- Closes the top of a steel column and carries the plate from which a lifting screw hangs.
- Column: 80 mm square tube, 5 mm wall, 8 mm outer corner radius. All positions are from its axis.
- Top plate: 15 mm thick, lies on this part. Four countersunk M8 screws at ±15, ±15 reach 10 mm below it.
- Lifting screw: 95 mm in front of the axis. It must run parallel to a guide bar seated on the column's front face, 40 mm in front of the axis. The bar also covers this part's front edge, to 1 mm below its top.
- Load through the top plate: 620 N down at the screw at rest, 1,150 N while cranking.
- The inside of the column can't be reached after assembly.
- Quantity: 60 a year, indoors.

With no access inside the column, the cap has to be the nut. It is a flat S235 plate, laser-cut to the column's own outline so that it welds on around the edge. The guide bar lies over the front seam, so there the bead, and any of the cap that stands proud, is ground flush with the column's face before the holes are made.

Ten millimetres of thickness gives the M8 screws 10 mm of thread, 1.25 times their diameter. The top plate tips about the column's front edge with 1,150 N x 55 mm = 63 N m. The rear pair of screws then sees under 500 N each. The rear weld, 80 mm from that edge, sees 63 N m / 80 mm = 790 N, which is little for it, so the front seam can spare its bead.

Welding pulls the cap out of place by more than the lifting screw can accept. The four holes are therefore tapped after welding and located from the face that seats the guide bar and, sideways, from the bar's screw holes in that face. That puts the top plate, and the screw with it, in line with the guide. The threads are masked for powder coating.

The part in CadQuery (millimetres):

```python
"""Column cap."""

import cadquery as cq


def grid(xs, ys):
    return [(x, y) for x in xs for y in ys]


COLUMN = 80
COLUMN_R = 8
CAP_T = 10
CAP_BOLTS = grid((-15, 15), (-15, 15))


cap = (
    cq.Workplane("XY")
    .rect(COLUMN, COLUMN)
    .extrude(CAP_T)
    .edges("|Z")
    .fillet(COLUMN_R)
    .cut(cq.Workplane("XY").pushPoints(CAP_BOLTS).circle(8 / 2).extrude(CAP_T))
)

result = cap
```
